- Presses on the rear end of an AAA cell in a toy and passes its current to a wire.
- Heights are from the cell's axis; distances forward are from the rear face that supports the contact.
- The cell's end lies 1.4 to 2.4 mm forward, because cells vary from 43.5 to 44.5 mm. About 1 N must remain on the shortest.
- It is pushed up from the bay into a slot in a plastic roof, 5.8 mm wide, from 9.6 to 11.4 mm high. The slot's faces are made to its thickness. It must stay there without screws or glue.
- Above the roof, with 3 mm free, a thin wire is soldered on.
- Current: 0.3 A walking, 2.1 A at worst.
- Two per toy, 200,000 a year.

The contact must be spring, terminal and fastening at once, and a stamped strip can do all three. Stainless 301 at 0.2 mm keeps its spring through many cell changes if it is rolled hard, to a tensile strength of 1500 MPa: a 44.5 mm cell presses the leaf back 1.7 mm with about 4.5 N, and 4.5 x 8.9 / (5.6 x 0.2² / 6) makes about 1070 MPa at the root. Nickel plating makes it solderable.

The root is 5.6 mm wide, with a barb of 0.25 mm on each side. In the 5.8 mm slot each barb bites 0.15 mm into the plastic, so it goes in with one push and stays. Above it stands a 2.6 mm tag with a 1.1 mm eye for the wire.

Below the root the leaf leans forward and tapers from 5.6 to 3 mm, which spreads the bending along it. A rounded knee touches the cell near its axis, and the tail turns back. That is not enough for a cell pushed straight up into the bay: on the free leaf the tail's end stands 2.4 mm forward, and the end of a 44.3 mm cell only 1.6 mm, so it catches by 0.8 mm. The cell must go in rear end first, pressed back against the knee, before its front end is swung up, and the toy's instructions must show this.

The shape shown is the fitted one. Free, the leaf is bent 9.5 degrees further, which gives 1.5 mm of preload on a 44.3 mm cell. On one of 43.5 mm, 0.7 mm and at least 1 N remain.

The model, in OpenSCAD:

```openscad
// Leaf contact. The origin is where the first bend starts, 8.4 mm above the cell's axis, on the rear face that supports the contact.
// Y points down and Z forward. BAY_X, LEAF_X, LEAF_ROOT_Z and LEAF_SLOT_Z are places in the toy, where the cell's axis is 15 mm high.

$fn = 96;

CELL_LONG = 44.3;
BAY_X = [-80.6, -33.6];
LEAF_THICK = 0.2;
LEAF_WIDE = 5.6;
LEAF_TIP = 3;
LEAF_BEND_R = 2;
LEAF_X = BAY_X[0] + 0.15;
LEAF_ROOT_Z = 23.4;
LEAF_SLOT_Z = [24.6, 26.4];
LEAF_TAG = [2.6, 5.8];
LEAF_ARM = 8.3;
LEAF_TAIL = 1.6;
LEAF_KNEE = 40;
BRIDGE_THICK = 0.3;
PIP_HIGH = 0.5;
BARB = 0.25;
BRIDGE_X = BAY_X[1] - 0.15;
CELL_FRONT = BRIDGE_X - BRIDGE_THICK - PIP_HIGH;
BEND_STEPS = 16;

function polar(r, degrees) = r * [cos(degrees), sin(degrees)];

function reverse(points) = [for (i = [len(points) - 1 : -1 : 0]) points[i]];

function arc(centre, r, from, to) =
    [for (i = [0 : BEND_STEPS]) centre + polar(r, from + (to - from) * i / BEND_STEPS)];

// One side of the leaf contact from the root's end, as (y, z) points: offset 0 is the underside, LEAF_THICK the top.
function leaf_side(angle, offset) =
    let (
        first = [0, LEAF_BEND_R + LEAF_THICK],
        r1 = LEAF_BEND_R + LEAF_THICK - offset,
        knee = first + polar(2 * LEAF_BEND_R + LEAF_THICK, angle - 90) + polar(LEAF_ARM, angle),
        r2 = LEAF_BEND_R + offset,
        tail = angle - LEAF_KNEE
    )
    concat(
        [[-LEAF_TAG[1], offset]],
        arc(first, r1, -90, angle - 90),
        arc(knee, r2, angle + 90, tail + 90),
        [knee + polar(r2, tail + 90) + polar(LEAF_TAIL, tail)]
    );

// How far the knee's top misses the cell's end at a given angle
function leaf_miss(a) = abs(
    (2 * LEAF_BEND_R + LEAF_THICK) * (1 - cos(a)) + polar(LEAF_ARM, a)[1] + LEAF_THICK
    - (CELL_FRONT - CELL_LONG - LEAF_X));

LEAF_LEAST_MISS = min([for (a = [50 : 249]) leaf_miss(a / 10)]);
LEAF_ANGLE = [for (a = [50 : 249]) if (leaf_miss(a / 10) == LEAF_LEAST_MISS) a / 10][0];

// Solder tag, barbed root and tapered leaf, seen on the flat; the first bend starts at y = 0.
module leaf_outline(end) {
    w = LEAF_WIDE / 2;
    tag = LEAF_TAG[0] / 2;
    shoulder = LEAF_ROOT_Z - LEAF_SLOT_Z[1];
    right = [
        [tag, -LEAF_TAG[1]], [tag, shoulder], [w, shoulder],
        [w + BARB, shoulder + 1], [w + BARB, shoulder + 1.4], [w, shoulder + 1.6],
        [w, 0], [LEAF_TIP / 2, LEAF_ARM], [LEAF_TIP / 2, end]
    ];
    polygon(concat(right, [for (p = reverse(right)) [-p[0], p[1]]]));
}

LEAF_HOLE = [1.1, -LEAF_TAG[1] + 1.3];  // diameter and y

module leaf() {
    intersection() {
        rotate([90, 0, 90])
            linear_extrude(height = 2 * LEAF_WIDE, center = true)
                polygon(concat(
                    leaf_side(LEAF_ANGLE, 0),
                    reverse(leaf_side(LEAF_ANGLE, LEAF_THICK))
                ));
        linear_extrude(height = 10, center = true)
            difference() {
                leaf_outline(2 * LEAF_ARM);
                translate([0, LEAF_HOLE[1]])
                    circle(d = LEAF_HOLE[0]);
            }
    }
}

leaf();
```
